Everything in a robot's shoulder drive hangs on this part. Take the arm's axis as datum. A steel top plate lies 50 mm above, with 4.5 mm holes 28 mm to the front and rear, 19 mm inboard of the drive's mounting plane. Behind that plane sits the shaft's housing: a 32 mm spigot and four M4 threads on a 21 mm radius, at 45°. A gear motor, also behind, has its shaft 60 mm below the axis, with a 13 mm boss and M4 threads at 48 x 30 mm, the 48 mm upright and centred 11 mm below the shaft. Its pinion meshes with a gear on the arm's shaft. M8 stop posts stand in front at 57 mm radius, 60° either side of straight down. The side cover is screwed on 75 mm below and 60 mm to each side, M4. Someone wrenching the arm puts 40 N m into the stops. 400 a year, indoors.

Gear mesh depends on the distance between housing and motor, so both mount on one flat plate, their openings laser-cut in the same pass. The plate is 4 mm S355, zinc-plated, with its top bent inboard as a flange under the top plate.

The flange has two tapped M4 holes, 56 mm apart. At 40 N m one screw pulls with 40 / 0.056 = 714 N. Over a lever of 17 mm and half the flange's width, 38 mm, that bends it at about 120 MPa, a third of the steel's yield.

A 32.3 mm hole centres the housing's spigot. The motor's boss has a 14 mm hole and its screws 4.5 mm ones. The spigot's play of 0.15 mm and the screws' 0.25 mm can bring the gears 0.4 mm too close, and at 0.375 mm their teeth touch bottom. So the motor's screws are tightened last, once the gears mesh with a little play and turn freely. Below the flange the outline widens to 138 mm to reach the cover's screws, then tapers under the motor. It is symmetrical front to rear, so one plate serves left and right.

The part in CadQuery (millimetres):

```python
"""Shoulder plate. The origin lies on the arm's axis, in the plate's outer face; x runs down and z outward."""

import math
import cadquery as cq

SHOULDER_Z = 1157
MOTOR_BOX_L = 58  # gearbox length
MOTOR_END = 18  # from the shaft to the gearbox's far end
MOTOR_HX = 48  # fixing holes, along the gearbox
MOTOR_HY = 30  # fixing holes, across
TOP_Z = 1207
PLATE_T = 4
MODULE = 1.5
GEAR_TEETH = 60
PINION_TEETH = 20
CENTRES = MODULE * (GEAR_TEETH + PINION_TEETH) / 2
MOTOR_HOLES = [(MOTOR_END - MOTOR_BOX_L / 2 + i * MOTOR_HX / 2, j * MOTOR_HY / 2) for i in (-1, 1) for j in (-1, 1)]
PLATE_SCREWS = (19, 28)
PLATE_BLOCKS = (75, 60)
HOUSING_PILOT = 32
HOUSING_SCREWS = 21
STOP_POST_R = 57
STOP_POST_TURN = 60
CLEAR = {3: 3.4, 4: 4.5, 5: 5.5, 6: 6.6, 8: 9}


def polar(r, *degrees):
    return [(r * math.cos(math.radians(a)), r * math.sin(math.radians(a))) for a in degrees]


SHOULDER_MOTOR = cq.Plane((CENTRES, 0, 0), (-1, 0, 0), (0, 0, 1))
HOUSING_HOLES = polar(HOUSING_SCREWS, 45, 135, 225, 315)
STOP_POSTS = polar(STOP_POST_R, -STOP_POST_TURN, STOP_POST_TURN)

top, (down, out) = SHOULDER_Z - TOP_Z, PLATE_BLOCKS
bottom = -PLATE_SCREWS[0] - 12

# the bent sheet
sheet = (
    cq.Workplane("XZ")
    .polyline([
        (CENTRES + 45, 0),
        (top, 0),
        (top, bottom),
        (top + PLATE_T, bottom),
        (top + PLATE_T, -PLATE_T),
        (CENTRES + 45, -PLATE_T),
    ])
    .close()
    .extrude(out + 10, both=True)
    .edges("|Y").edges(cq.selectors.NearestToPointSelector((top, 0, 0)))
    .fillet(2 * PLATE_T)
    .edges("|Y").edges(cq.selectors.NearestToPointSelector((top + PLATE_T, 0, -PLATE_T)))
    .fillet(PLATE_T)
)

# its outline, seen from outside
half = [(top - 1, PLATE_SCREWS[1] + 10), (top + 25, PLATE_SCREWS[1] + 10), (12, out + 9), (down + 10, out + 9), (CENTRES + 44, 24)]
blank = (
    cq.Workplane("XY")
    .polyline(half + [(x, -y) for x, y in half[::-1]])
    .close()
    .extrude(50, both=True)
    .edges("|Z").edges(cq.selectors.BoxSelector((top + 20, -100, -60), (20, 100, 60)))
    .fillet(10)
    .edges("|Z").edges(cq.selectors.BoxSelector((down + 5, -100, -60), (CENTRES + 50, 100, 60)))
    .fillet(8)
)

plate = (
    sheet.intersect(blank)
    .copyWorkplane(cq.Workplane("XY"))
    .pushPoints([(0, 0)]).hole(HOUSING_PILOT + 0.3)
    .pushPoints(HOUSING_HOLES + [(down, s * out) for s in (-1, 1)]).hole(CLEAR[4])
    .pushPoints(STOP_POSTS).hole(CLEAR[8])
    .copyWorkplane(cq.Workplane(SHOULDER_MOTOR))
    .pushPoints([(0, 0)]).hole(14)
    .pushPoints(MOTOR_HOLES).hole(CLEAR[4])
    .copyWorkplane(cq.Workplane("YZ"))
    .pushPoints([(s * PLATE_SCREWS[1], -PLATE_SCREWS[0]) for s in (-1, 1)]).hole(4)
)

result = plate
```
